Front side rail of the lower bed in a bunk; one per bed, 2,000 a year. It carries half the slatted base and the foot of a ladder, and it must come off and be retightened as the wood shrinks.

Datum: centre of the rail; x along it, z up, bed side inward.
- Posts: faces at x = ±954. From each come M6 bolts at z = ±34, reaching 48 mm into the rail, and a 10 x 40 dowel at z = 0, half in each piece.
- Stock nuts: half-moon M6, 25.5 mm wide, 12 high, 9 thick.
- Ledge: inner face, z −56 to −31, ending at x = ±890. Six 4 mm screws at x = ±170, ±510 and ±850, z = −43.5, reach 15 mm into the rail.
- Ladder: 7 mm screws from inside at x = 559 and 881, z = 0.

Loads: 1,000 N at mid-length, plus 1,000 N at either ladder screw.

Bending fixes the section. With someone sitting at the middle and a climber on the nearer ladder screw, the rail sees 675 Nm. A pine board of 112 x 22 mm has 46,000 mm³, so about 15 MPa. The 8 mm ladder holes lie at mid-height, where bending stress is lowest.

The nuts must be reachable from the bed side, so each bolt ends in a round pocket, 28 mm wide and centred 49 mm from the rail's end. That leaves 35 mm of wood for the nut to pull against. At 17 mm deep, the pocket's floor holds the nut in line with the bolt, and 5 mm of wood keeps the outer face whole.

The rail is sawn from moulded stock with 3 mm eased edges. The pockets are routed and the ends bored. Ledge screws get 2.6 mm pilots, 16 deep, which don't break through.

The part in CadQuery (millimetres):

```python
"""Front rail."""

import cadquery as cq

POST = 82
POST_X = 995
THICK, EDGE = 22, 3
SIDE_H = 112
SIDE_L = 2 * POST_X - POST
LEDGE_W = 30
LEDGE_H = 25
LEDGE_SCREWS, LEDGE_PITCH = 6, 340
LEDGE_SCREW_X = [(n - (LEDGE_SCREWS - 1) / 2) * LEDGE_PITCH for n in range(LEDGE_SCREWS)]
LEDGE_Z = (LEDGE_H - SIDE_H) / 2
LADDER_W = 300
LADDER_GAP = 62  # to the posts: 60 to 75 traps neither foot nor head
LADDER_X = SIDE_L / 2 - LADDER_GAP - THICK - LADDER_W / 2
LONG_X, SHORT_X = LADDER_X - (LADDER_W + THICK) / 2, LADDER_X + (LADDER_W + THICK) / 2
BOLT_Z, POCKET_D, POCKET_IN = (-34, 34), 28, 49
POCKET_X = SIDE_L / 2 - POCKET_IN
BOLT_CLEAR = 7
POCKET_DEPTH = 17
CLEAR_D = 8
WOOD_PILOT = 2.6
LEDGE_SCREW = 45
DOWEL_D, DOWEL_L = 10, 40
SPARE, DOWEL_SPARE = 1, 0.5  # a blind hole is so much deeper than what goes into it
DOWEL_DEPTH = DOWEL_L / 2 + DOWEL_SPARE
LEDGE_PILOT = LEDGE_SCREW - LEDGE_W + SPARE
SIDES = (-1, 1)


def face_bores(points, d, depth):
    """Holes into the +y face, at these (x, z)."""
    return (
        cq.Workplane("XZ", origin=(0, THICK / 2, 0))
        .pushPoints(points)
        .circle(d / 2)
        .extrude(depth)
    )


def end_bores(side, heights, d, depth):
    """Holes into one end, at these z."""
    return (
        cq.Workplane("YZ", origin=(side * SIDE_L / 2, 0, 0))
        .pushPoints([(0, z) for z in heights])
        .circle(d / 2)
        .extrude(-side * depth)
    )


def board(length, width, height, edge=EDGE):
    """Planed stock with eased edges, along x."""
    return cq.Workplane("XY").box(length, width, height).edges("|X").fillet(edge)


ladder_x = (LONG_X, SHORT_X)

part = board(SIDE_L, THICK, SIDE_H)
for s in SIDES:
    part = (
        part.cut(face_bores([(s * POCKET_X, z) for z in BOLT_Z], POCKET_D, POCKET_DEPTH))
        .cut(end_bores(s, BOLT_Z, BOLT_CLEAR, POCKET_IN))
        .cut(end_bores(s, [0], DOWEL_D, DOWEL_DEPTH))
    )
part = part.cut(face_bores([(x, LEDGE_Z) for x in LEDGE_SCREW_X], WOOD_PILOT, LEDGE_PILOT))
part = part.cut(face_bores([(x, 0) for x in ladder_x], CLEAR_D, THICK))

result = part
```
